This shaft turns the tool at the end of a robot's wrist. z is measured along it from the wrist's centre.

- Bevel gear: 25 mm bore with an 8 mm keyway, ending at z = 47. Its teeth mesh at a mean radius of 28.3 mm, around z = 28.3. A washer holds its front face at z = 26, drawn by a central M10 screw.
- Two tapered roller bearings, 35 mm bore, at z = 49 to 67 and 70 to 88. The same screw clamps gear, shim, bearings and spacer in one stack.
- A lip seal for a 50 mm shaft, z = 89 to 97.
- The tool disc slips over 50 mm from z = 114 and seats at z = 120. It has six M6 screws at 16 mm radius and three 6 mm dowels at 19.5 mm.

Torque is 105 N·m, 210 at peak, in both directions. The tool weighs 60 kg with its centre up to z = 330. The shaft runs in grease. 120 a year.

The stack needs a shoulder to pull against, so the diameters step up toward the tool: 25, 35 and 50 mm, over 93 mm of length. The 50 mm part stops the front bearing at z = 88, carries the seal and centres the disc. A seal of this size needs a lead-in from about 46.5 mm, as the edge of a plain 0.4 mm chamfer would cut the lip. At the shoulder such a cone would run under the lip, so it lies at the tool's end: from 46.5 to 50 mm over 3.8 mm, or 25°. The seal goes on from there, before the disc. Behind the 0.5 mm chamfer of its bore, the disc still centres on 50 mm from z = 114.5 to 116.2. At the face 0.75 mm of metal stays outside the dowel holes, which is enough, as the dowels push along their circle and not outward.

The tool's weight bends the shaft most at that shoulder: 60 × 9.81 × 0.242 = 142 N·m on 35 mm, or 34 MPa. The gear bends the 25 mm end harder. At peak its teeth push with 210 / 0.0283 = 7.4 kN, 19.7 mm from the step at z = 48: 146 N·m, or 95 MPa. Peak torque gives about 68 MPa in the plain 25 mm end, and roughly twice that at the key seat. Together they make √(95² + 3 × 68²) = 151 MPa. At the step, with its 0.8 mm radius, bending counts about 2.2 times and torsion 1.9 times: √((2.2 × 95)² + 3 × (1.9 × 68)²) = 306 MPa. Both change direction, so fatigue sets the limit. I take 42CrMo4, quenched and tempered to a strength of at least 900 MPa and a yield of at least 650 MPa, turned from bar with ground journals. A shaft of this size and finish then bears about 300 MPa in endless reversals. At 105 N·m the step sees half of that, but peaks in every move would leave no margin. A sharp step, with the 0.2 mm that a turning tool leaves, would see over 400 MPa at peak. The radius fits in the 1 mm behind the gear.

The gear seat is 0.04 mm oversize. That press fit should carry about 250 N·m at a friction of 0.12. The 18 mm key is a safeguard, as it could not take the peak alone. The shaft ends at z = 27, 1 mm short of the washer, so the screw clamps the gear and not the shaft.

The three dowels take 210 / (3 × 0.0195) = 3.6 kN each. Their holes are reamed through shaft and disc together, and the two stay a pair.

The model, in FreeCAD:

```python
"""Flange shaft."""

import math
import FreeCAD as App
import Part
from FreeCAD import Vector

PITCH = {6: 1, 10: 1.5}  # ISO 261
KEY = {25: (8, 7)}  # DIN 6885, by shaft
LEAD_IN = 0.4
REAM_STOCK = 0.3
TIGHT = 0.04
JOURNAL = 0.011


def polar(radius, angle):
    return radius * math.cos(math.radians(angle)), radius * math.sin(math.radians(angle))


def ring(radius, count, first=0):
    return [polar(radius, first + 360 * k / count) for k in range(count)]


def polygon(points):
    """A wire through (radius, z) points in the XZ plane."""
    return Part.makePolygon([Vector(r, 0, z) for r, z in points])


def turned(wire):
    """Revolves a closed profile about the Z axis."""
    return Part.Face(wire).revolve(Vector(0, 0, 0), Vector(0, 0, 1), 360)


def bored(d, core, depth, floor, over=1, tip=140):
    """A hole's tool, down from the origin: d wide to its depth, then the core drill to its floor and tip."""
    r = d / 2
    point = -floor - core / math.tan(math.radians(tip / 2))
    return turned(polygon([(0, point), (core, -floor), (core, -depth), (r, -depth), (r, over), (0, over), (0, point)]))


def tapped(size, depth):
    pitch = PITCH[size]
    return bored(size, size / 2 - pitch / 2, depth, depth + 3 * pitch)


def reamed(d, depth):
    return bored(d, round(d - REAM_STOCK, 1) / 2, depth, depth + 0.52)


def keyseat(d, z, length):
    """The seat of a round-ended key on a shaft's +x side, its middle at z."""
    wide, high = KEY[d]
    r, depth, over = wide / 2, 0.6 * high, 0.5
    x = d / 2 - depth
    low, top = z - length / 2, z + length / 2
    a, b = Vector(x, -r, low + r), Vector(x, r, low + r)
    c, e = Vector(x, r, top - r), Vector(x, -r, top - r)
    wire = Part.Wire([
        Part.Arc(a, Vector(x, 0, low), b).toShape(),
        Part.LineSegment(b, c).toShape(),
        Part.Arc(c, Vector(x, 0, top), e).toShape(),
        Part.LineSegment(e, a).toShape(),
    ])
    return Part.Face(wire).extrude(Vector(depth + over, 0, 0))


FLANGE_BEARING_BORE, FLANGE_BEARING_WIDTH = 35, 18  # tapered roller bearing 32007
FLANGE_BEARING_X = (49, 70)
MITRE_FACE = 26
FLANGE_SHOULDER = FLANGE_BEARING_X[1] + FLANGE_BEARING_WIDTH
FLANGE_JOURNALS = [(25 + TIGHT, MITRE_FACE + 1, FLANGE_BEARING_X[0] - 1), (FLANGE_BEARING_BORE + JOURNAL, FLANGE_BEARING_X[0] - 1, FLANGE_SHOULDER), (50, FLANGE_SHOULDER, 120)]
STEP_R = 0.8  # at the step behind the gear, against fatigue
SEAL_CONE_D, SEAL_CONE_LONG = 46.5, 3.8  # the seal's lead-in, at the tool's end


def flange_profile():
    """The journals, with a radius at the first step and the seal's lead-in at the end."""
    (seat, start, step), (bearing, _, shoulder), (d, _, end) = FLANGE_JOURNALS
    r0, r1, r2 = seat / 2, bearing / 2, d / 2
    below = polygon([(0, start), (r0 - LEAD_IN, start), (r0, start + LEAD_IN), (r0, step - STEP_R)])
    bend = STEP_R * math.sqrt(0.5)
    fillet = Part.Arc(
        Vector(r0, 0, step - STEP_R),
        Vector(r0 + STEP_R - bend, 0, step - STEP_R + bend),
        Vector(r0 + STEP_R, 0, step),
    ).toShape()
    above = polygon([
        (r0 + STEP_R, step),
        (r1 - LEAD_IN, step), (r1, step + LEAD_IN), (r1, shoulder),
        (r2 - LEAD_IN, shoulder), (r2, shoulder + LEAD_IN),
        (r2, end - SEAL_CONE_LONG), (SEAL_CONE_D / 2, end),
        (0, end), (0, start),
    ])
    return Part.Wire(below.Edges + [fillet] + above.Edges)


FLANGE_KEY = (25, 37.5, 18)
DISC_SCREWS, DISC_DOWELS = ring(16, 6), ring(19.5, 3, 30)

cuts = [keyseat(*FLANGE_KEY)]
cuts += [tapped(6, 20).translated(Vector(x, y, 120)) for x, y in DISC_SCREWS]
cuts += [reamed(6, 10).translated(Vector(x, y, 120)) for x, y in DISC_DOWELS]

centre = tapped(10, 29)
centre.Placement = App.Placement(Vector(0, 0, MITRE_FACE + 1), App.Rotation(Vector(1, 0, 0), 180))
cuts.append(centre)

part = turned(flange_profile())
for tool in cuts:
    part = part.cut(tool)

result = part.removeSplitter()
Part.show(result)
```
